Meltwater from a freezer's defrost collects outside, on the cabinet's back, and is dried by a hot pipe. We need the vessel: at least 0.8 L, 2,000 a year.

Datum: the back's surface, at the middle of the rear cover, level with the axis of the pipe's lowest run. Positive is toward the hinge side.
- Pipe: 8 mm, axis 22.5 mm off the back. It comes down at +35 mm, runs level and goes up at −165 mm. It may reach about 90 °C and isn't to touch the vessel.
- Drain tube: 12 mm, same distance off the back, mouth at +171 mm and 61 mm up. Its bend, between +69 and +129 mm, reaches down to 62 mm.
- Back: pilot holes for 4.2 mm screws at −130 and +58 mm, 70 mm up.
- Cover: leaves 47.8 mm off the back and 400 mm across; 32 mm is free below the datum.

The vessel goes on from below, with the pipe in place.

It has to hold warm water next to a hot pipe for years, so I use polypropylene, injection moulded in one piece without seams.

The trough is 380 mm long, 45 deep and 70 high, and fits the cover with about 3 mm behind and 10 mm at each end. Its floor lies 12 mm below the pipe's axis, so the pipe clears the 2 mm bottom by 6 mm and the first 0.1 L of water reaches it. The rim ends 58 mm up, 3 mm under the drain's mouth. Brimful it holds about 1 L.

Walls are 2 mm with 1° of draft inside and out, so they stay even and the part leaves the mould upward. The upright corners and the floor's edges are rounded. The floor's inner edge has a 1 mm radius, to match the 3 mm outside and keep the wall at 2 mm: a sharp edge there would leave a notch and only 1.6 mm of wall behind it.

Two ears, 30 mm wide and 2 mm thick, rise 22 mm above the rim, flat against the back. Their 5 mm holes run across the mould's opening direction, so they are drilled in a jig, which saves a slide in the mould.

CAD program (FreeCAD, mm):

```python
"""Drain tray.

The origin is under the middle of the floor: 12 mm below the brief's datum
and 22.5 mm off the back. +x points to the back, +y to the hinge side, +z up.
"""

import math

import FreeCAD as App
import Part
from FreeCAD import Vector

CLEAR = 5


def grid(us, vs):
    return [(u, v) for u in us for v in vs]


TRAY_L = 380
TRAY_W = 45
TRAY_H = 70
TRAY_WALL = 2
TRAY_SCREWS = grid((-130, 58), [TRAY_H + 12])


def rounded_rectangle(size, radius, centre, z):
    x, y = centre
    a, b = size[0] / 2, size[1] / 2
    i, j = a - radius, b - radius
    up = Vector(0, 0, 1)
    return Part.Wire([
        Part.makeLine(Vector(x + a, y - j, z), Vector(x + a, y + j, z)),
        Part.makeCircle(radius, Vector(x + i, y + j, z), up, 0, 90),
        Part.makeLine(Vector(x + i, y + b, z), Vector(x - i, y + b, z)),
        Part.makeCircle(radius, Vector(x - i, y + j, z), up, 90, 180),
        Part.makeLine(Vector(x - a, y + j, z), Vector(x - a, y - j, z)),
        Part.makeCircle(radius, Vector(x - i, y - j, z), up, 180, 270),
        Part.makeLine(Vector(x - i, y - b, z), Vector(x + i, y - b, z)),
        Part.makeCircle(radius, Vector(x + i, y - j, z), up, 270, 360),
    ])


def pad(size, radius, ends, centre=(0, 0), taper=0):
    inset = abs(ends[1] - ends[0]) * math.tan(math.radians(taper))
    end_size = (size[0] - 2 * inset, size[1] - 2 * inset)
    start = rounded_rectangle(size, radius, centre, ends[0])
    end = rounded_rectangle(end_size, radius - inset, centre, ends[1])
    return Part.makeLoft([start, end], True, True)


def tray_moulding():
    tray = pad((TRAY_W, TRAY_L), 8, (TRAY_H, 0), taper=1)
    tray = tray.makeFillet(3, [e for e in tray.Edges if e.CenterOfMass.z < 0.01])
    hollow = pad((TRAY_W - 2 * TRAY_WALL, TRAY_L - 2 * TRAY_WALL), 6, (TRAY_H, TRAY_WALL), taper=1)
    # Concentric with the 3 mm outside, so the wall stays even round the floor's edge
    hollow = hollow.makeFillet(1, [e for e in hollow.Edges if e.CenterOfMass.z < TRAY_WALL + 0.01])
    tray = tray.cut(hollow)
    lugs = [
        pad((TRAY_WALL, 30), 0.5, (TRAY_H, z + 10), ((TRAY_W - TRAY_WALL) / 2, y), taper=0.5)
        for y, z in TRAY_SCREWS
    ]
    return tray.multiFuse(lugs).removeSplitter()


tray = tray_moulding()
for y, z in TRAY_SCREWS:
    tray = tray.cut(Part.makeCylinder(CLEAR / 2, TRAY_W, Vector(0, y, z), Vector(1, 0, 0)))

result = tray
Part.show(result)
```
